This half of a prosthetic knee carries the socket. Measure from the knee axis, X forward, Z up. It turns 125 degrees on two 28 × 16 mm needle bearings with a 27.9 mm ring magnet glued between them, inside cheeks 43.2 mm apart, with a 33 × 1.5 mm thrust washer and 0.1 mm of play on each side. An 8 mm pin at X -22, Z 9 holds the damper's eye, 11 mm wide and 7.5 mm in radius, which pushes up with 8.5 kN. On top goes the adult coupling: dome radius 25 mm about Z 2, pyramid 17 mm across at 35 mm above that centre, flanks at 14 degrees. The straight stop is a pad at X 23.1, Z 0, 7 × 34 mm, the bumper; the rim of its pocket lies 0.6 mm lower. The bent stop is an upright face at X 19.7, below Z -7. In front, from Z 16 up, a soft top cover reaches back to X 21.6 at 14.5 mm from the middle and to X 17.5 at 18.8 mm. Proof loads: 4,130 N downward; 254 N m past straight. Make 400 a year.

Everything meets within a few centimetres, so hub, lug, stop nose, dome and pyramid are one piece. The pyramid's root is the most stressed spot and asks for titanium grade 5, milled from solid.

The body is 42 mm wide. Recesses 1 mm deep hold the washers, which stand 0.5 mm proud and leave the 0.1 mm of play. One bore of 27.97 mm grips both bearings.

An 11.4 mm slot for the eye leaves two lugs of 15.3 mm. Over the pin 3.5 mm of metal remains: 8,500 / (4 × 3.5 × 15.3) = 40 MPa in shear. The slot's floor follows the hub and keeps 1.3 mm over the bearing bore.

The right lug grips the pin at 7.95 mm and the left one guides it at 8 mm, so it presses in from one side. In front a flat-bottomed nose, 26.5 mm in radius, lands on the pad. The lug's rounded back meets the bent stop.

CAD program (FreeCAD, mm):

```python
"""Head. One piece with its dome and pyramid."""

import math

import FreeCAD as App
import Part
from FreeCAD import Vector

LUG = (-23.5, 4)  # middle of the head's rear lug from the knee axis, x and z
CRANK = (-22, 9)  # upper damper pin; it stands over the lug's middle, not in it, to brake the knee until the wearer is seated
LEAD = 0.4  # lead-in chamfer
DOME_R = 25
PYRAMID_NECK, PYRAMID_TOP, PYRAMID_W, PYRAMID_FLANK, PYRAMID_ROUND = 23.3, 35, 17, 14, 20
PYRAMID_ROOT = 1  # radius between each flank and the dome
HEAD_W, LUG_R, LUG_ROUND, NECK_R, NOSE_R, NOSE_BEVEL = 42, 9.5, 1, 6, 26.5, 6
CREST_R = 7.5
DECK_Z, DOME_Z = 18, 2
HUB_R, NOSE_FILLET = 16.5, 1
FORK_W, FORK_FLOOR_R, FORK_RUN_OUT, FORK_BEARINGS = 11.4, 15.3, 31.5, (163, 195)  # its floor follows the hub between two bearings, and runs out in a radius
PIN_D = 8
PIN_SEAT = 7.95  # the right lug grips the pin, the left one only guides it
BEARING_OD = 28
BEARING_SEAT = 27.97
THRUST_D = 33
THRUST_SUNK = 1
BUMPER_X = 23.1
BUMPER_GIVE = 0.6  # at 15%, about 180 N m, the nose lands on the rim of the bumper's pocket
OVERRUN = math.degrees(math.asin(BUMPER_GIVE / BUMPER_X))
SIDES = (-1, 1)  # the wearer's right, then left


def polar(radius, degrees, centre=(0, 0)):
    return centre[0] + radius * math.cos(math.radians(degrees)), centre[1] + radius * math.sin(math.radians(degrees))


def across(point, y=0):
    """The side view's point, x and z, at y."""
    return Vector(point[0], y, point[1])


def line(start, end):
    """A line in the side view."""
    return Part.LineSegment(across(start), across(end)).toShape()


def arc(radius, start, end, centre=(0, 0)):
    """An arc in the side view, from one bearing to another."""
    return Part.Arc(*[across(polar(radius, bearing, centre)) for bearing in (start, (start + end) / 2, end)]).toShape()


def half_section(*points):
    """The outline, as radius and height, of a piece that is revolved about Z."""
    return Part.Face(Part.makePolygon([across(point) for point in points + points[:1]]))


def post_section(low):
    """The round post that the pyramid's flanks are cut from."""
    return half_section((0, low), (PYRAMID_ROUND / 2, low), (PYRAMID_ROUND / 2, PYRAMID_TOP - 1), (PYRAMID_ROUND / 2 - 1, PYRAMID_TOP), (0, PYRAMID_TOP))


def square(width, z):
    """A square outline about Z at that height."""
    h = width / 2
    return Part.makePolygon([Vector(x, y, z) for x, y in ((-h, -h), (h, -h), (h, h), (-h, h), (-h, -h))])


def pyramid():
    """The four-sided pyramid, about its dome's centre. Its root runs out on the dome's flat top."""
    low, high, flat = PYRAMID_NECK - 1, PYRAMID_NECK + PYRAMID_ROOT, math.sqrt(DOME_R ** 2 - PYRAMID_NECK ** 2)
    low_w = PYRAMID_W - 2 * (PYRAMID_TOP - low) * math.tan(math.radians(PYRAMID_FLANK))
    body = Part.makeLoft([square(PYRAMID_W, PYRAMID_TOP), square(low_w, low)], True, True)
    base = Part.makeBox(DOME_R, DOME_R, PYRAMID_NECK - low, Vector(-DOME_R / 2, -DOME_R / 2, low))
    body = body.fuse(base).removeSplitter()
    root = [e for e in body.Edges if all(abs(v.Z - PYRAMID_NECK) < 1e-4 for v in e.Vertexes) and e.Length < PYRAMID_W]
    body = body.makeFillet(PYRAMID_ROOT, root)
    post = post_section(low).revolve(Vector(0, 0, 0), Vector(0, 0, 1), 360)
    ring = half_section((flat, low), (DOME_R, low), (DOME_R, high), (flat, high)).revolve(Vector(0, 0, 0), Vector(0, 0, 1), 360)
    return body.common(post).cut(ring)


LUG_TOP = CRANK[1] + CREST_R
NECK_AT = (-math.sqrt((DECK_Z + NECK_R) ** 2 - (LUG_TOP + NECK_R) ** 2), LUG_TOP + NECK_R)  # centre of the blend between shoulder and lug


def tangent_bearing(centre, radius, other, other_radius):
    """At which a line touches two circles, on the left of the way from the first to the other."""
    return math.degrees(math.atan2(other[1] - centre[1], other[0] - centre[0]) + math.acos((radius - other_radius) / math.dist(centre, other)))


def head_outline():
    """Side view of the head: nose, deck, shoulder, lug and hub. The nose's underside lies flat on the rim of the bumper's pocket when the bumper has given way."""
    back, belly = tangent_bearing(LUG, LUG_R, CRANK, CREST_R), tangent_bearing((0, 0), HUB_R, LUG, LUG_R)
    tip = OVERRUN - math.degrees(math.asin(BUMPER_GIVE / NOSE_R))
    brow = math.degrees(math.asin(DECK_Z / NOSE_R))
    neck = math.degrees(math.atan2(NECK_AT[1], NECK_AT[0]))
    corner = OVERRUN - math.degrees(math.asin((BUMPER_GIVE + NOSE_FILLET) / (HUB_R + NOSE_FILLET)))
    corner_at = polar(HUB_R + NOSE_FILLET, corner)  # centre of the fillet between hub and nose
    return Part.Face(Part.Wire([
        line(polar(NOSE_FILLET, OVERRUN + 90, corner_at), polar(NOSE_R, tip)),
        arc(NOSE_R, tip, brow),
        line(polar(NOSE_R, brow), (0, DECK_Z)),
        arc(DECK_Z, 90, neck),
        arc(NECK_R, neck - 180, -90, NECK_AT),
        line((NECK_AT[0], LUG_TOP), (CRANK[0], LUG_TOP)),
        arc(CREST_R, 90, back, CRANK),
        line(polar(CREST_R, back, CRANK), polar(LUG_R, back, LUG)),
        arc(LUG_R, back, belly, LUG),
        line(polar(LUG_R, belly, LUG), polar(HUB_R, belly)),
        arc(HUB_R, belly, corner + 360),
        arc(NOSE_FILLET, corner + 180, OVERRUN + 90, corner_at),
    ]))


half = HEAD_W / 2
outline = head_outline()
outline.translate(Vector(0, -half, 0))
head = outline.extrude(Vector(0, HEAD_W, 0))
head = head.makeFillet(LUG_ROUND, [e for e in head.Edges if abs(abs(e.CenterOfMass.y) - half) < 1e-4])

for side in SIDES:  # the nose is bevelled to pass the top cover
    bevel = [(NOSE_R + 1, side * (half - NOSE_BEVEL - 1)), (NOSE_R + 1, side * (half + LEAD)), (NOSE_R - NOSE_BEVEL - LEAD, side * (half + LEAD))]
    section = Part.Face(Part.makePolygon([across(polar(radius, -20), y) for radius, y in bevel + bevel[:1]]))
    head = head.cut(section.revolve(Vector(0, 0, 0), Vector(0, -1, 0), 110))

dome = Part.makeSphere(DOME_R, Vector(0, 0, DOME_Z))
dome = dome.common(Part.makeBox(2 * DOME_R, HEAD_W - 2 * LUG_ROUND, DOME_Z + PYRAMID_NECK - LUG_TOP, Vector(-DOME_R, LUG_ROUND - half, LUG_TOP)))
head = head.fuse(dome).removeSplitter()
head = head.fuse(pyramid().translated(Vector(0, 0, DOME_Z))).removeSplitter()

# fork for the rod's eye
first, last = FORK_BEARINGS
middle = FORK_FLOOR_R + FORK_RUN_OUT
fork = Part.Face(Part.Wire([
    arc(FORK_FLOOR_R, first, last),
    arc(FORK_RUN_OUT, last + 180, last, polar(middle, last)),
    arc(middle + FORK_RUN_OUT, last, first),
    arc(FORK_RUN_OUT, first, first - 180, polar(middle, first)),
]))
fork.translate(Vector(0, -FORK_W / 2, 0))
head = head.cut(fork.extrude(Vector(0, FORK_W, 0)))

for side in SIDES:  # each thrust washer lies in a recess
    head = head.cut(Part.makeCylinder(THRUST_D / 2 + 0.1, THRUST_SUNK, Vector(0, side * half, 0), Vector(0, -side, 0)))
head = head.cut(Part.makeCylinder(BEARING_SEAT / 2, HEAD_W, Vector(0, -half, 0), Vector(0, 1, 0)))
head = head.cut(Part.makeCylinder(PIN_SEAT / 2, half, across(CRANK, -half), Vector(0, 1, 0)))
head = head.cut(Part.makeCylinder(PIN_D / 2, half, across(CRANK), Vector(0, 1, 0)))

rims = [e for e in head.Edges
        if isinstance(e.Curve, Part.Circle) and len(e.Vertexes) == 1
        and e.Curve.Radius <= BEARING_OD / 2 and abs(e.CenterOfMass.y) > half - THRUST_SUNK - 0.01]
head = head.makeChamfer(LEAD, rims)

result = head
Part.show(result)
```
